A robot's forearm is two servos set tail to tail on a short spacer, and one of these parts ties each servo to it, 4,000 a year in all. From the servo's output axis, its tail face lies 34 mm away and the spacer's end face 37.75 mm. The case is 26.5 mm between its side faces and 23 wide. Each side has two M2 threads, 31.5 mm from the axis and 9 mm either side of the midline. A cap 2.25 mm high rises between them; there it is 11.2 mm wide, and it ends 32 mm from the axis. The spacer has a pilot, 7.8 mm across and 1.3 high, and four M2.5 threads on a 14 mm circle, whose screw heads are 2.1 mm high. The joint can stall at 1.67 N m. The forearm is carried by other drives, so it should be light.

Only 3.75 mm lies between the servo's tail and the spacer, and screw heads of 2.1 mm must fit in it as well. That sets the sheet: 1.5 mm leaves 2.25 mm, so the heads clear the tail by 0.15.

The part is a shallow U of 5052, laser-cut and formed over a mandrel as wide as the servo. It is 26.6 mm inside, and the screws draw in the 0.1 mm of play. The side walls are low. From each, two ears of 3 mm radius reach down to the M2 threads and straddle the raised cap with 0.4 mm on each side. The ear holes are close to the bend, so they are drilled after forming.

Four M2 screws share the stall torque as two couples, 18 mm wide: 1670 / (2 × 18) = 46 N each. The web has an 8 mm hole for the pilot and four 2.7 mm holes for the spacer's screws.

CAD program (build123d, mm):

```python
"""Servo holder."""

from math import cos, radians, sin
from build123d import *

FOREARM = 96.5
THIN = 1.5
CLEAR = {2: 2.2, 2.5: 2.7, 3: 3.3, 4: 4.3}
WALL_PLAY = 0.1  # of the servo between the holder's side walls, until the screws draw them in
HORN_R, HORN_SCREW = 7, 2.5
HORN_ACCESS = 8
LINK_CASE = 26.5
CASE_SCREW_X = 9
CASE_SCREW_Y = 31.5
FORE_SPACER = 21
HOLDER_WEB = (FOREARM - FORE_SPACER) / 2
HOLDER_EAR, HOLDER_WAIST = 3, 5.5


def polar(r, angle):
    return r * cos(radians(angle)), r * sin(radians(angle))


def ring_of(r, count=4, start=0):
    return [polar(r, start + k * 360 / count) for k in range(count)]


def both_sides(points):
    return [(s * x, y) for x, y in points for s in (-1, 1)]


def symmetric(half):
    """The whole outline from its right half."""
    return [*half, *[(-x, y) for x, y in reversed(half)]]


def folded(plane, middle, t):
    """The section of a folded sheet, from the corners of its middle line."""
    with BuildSketch(plane) as section:
        with BuildLine():
            FilletPolyline(*middle, radius=1.5 * t)
        trace(line_width=t)
    return section.sketch


x, web, half = (LINK_CASE + WALL_PLAY + THIN) / 2, HOLDER_WEB - THIN / 2, CASE_SCREW_X + HOLDER_EAR
ears = both_sides([(CASE_SCREW_X, CASE_SCREW_Y)])
with BuildPart() as holder:
    extrude(folded(Plane.XZ, symmetric([(x, CASE_SCREW_Y - HOLDER_EAR), (x, web)]), THIN), half, both=True)
    with BuildSketch(Plane.YZ):
        with Locations((0, HOLDER_WEB)):
            Rectangle(2 * half, HOLDER_WAIST, align=(Align.CENTER, Align.MAX))
        with Locations(*ears):
            Circle(HOLDER_EAR)
            Rectangle(2 * HOLDER_EAR, HOLDER_EAR, align=(Align.CENTER, Align.MIN))
            Circle(CLEAR[2] / 2, mode=Mode.SUBTRACT)
    extrude(amount=LINK_CASE, both=True, mode=Mode.INTERSECT)
    Hole(HORN_ACCESS / 2, 2 * HOLDER_WEB)
    with Locations(*ring_of(HORN_R)):
        Hole(CLEAR[HORN_SCREW] / 2)

result = holder.part
```
